A 27 kg battery stands on the steel floor of a mobile robot's hull, and this piece must keep it from sliding fore and aft. The pack is 240 mm long, 270 wide and 260 high and rests on a 4 mm rubber pad; bumps push it lengthwise with up to 530 N. A hold-down strap crosses it at mid-length: its feet lie flat beside the pack, reach 163 mm from the middle, and are held by M6 studs 153 mm from the middle. The floor is 370 mm wide between the hull's walls. The hull is welded and coated as one, and 300 are built a year.

Two upstands across the pack's ends do the job, so the tray is a plain channel: 2 mm S235, laser-cut, bent twice and welded to the floor.

It is 241 mm wide inside, which leaves the pack 0.5 mm at each end. The lips are 25 mm high outside. Above the floor and the 4 mm pad they still overlap the pack by 19 mm. If all 530 N act at a lip's top edge, bending at its foot is 530 × 23 / (270 × 2² / 6) = 68 MPa, well below the steel's 235.

The channel is 326 mm long across the hull. It runs out under both feet of the strap, so the studs can be welded to it and the feet lie level. Its open ends let the strap's legs come down close beside the pack.

CAD program (CadQuery, mm):

```python
"""Battery tray."""

import cadquery as cq

THIN = 2

BATTERY = (240, 270, 260)
BATTERY_TRAY_WIDE = 326
BATTERY_LIP = 25

half = BATTERY[0] / 2 + THIN + 0.5

inside = (
    cq.Workplane("XY", origin=(0, 0, THIN))
    .box(2 * (half - THIN), BATTERY_TRAY_WIDE, BATTERY_LIP, centered=(True, True, False))
    .faces("<Z")
    .edges("|Y")
    .fillet(THIN)
)

tray = (
    cq.Workplane("XY")
    .box(2 * half, BATTERY_TRAY_WIDE, BATTERY_LIP, centered=(True, True, False))
    .faces("<Z")
    .edges("|Y")
    .fillet(2 * THIN)
    .cut(inside)
)

result = tray
```
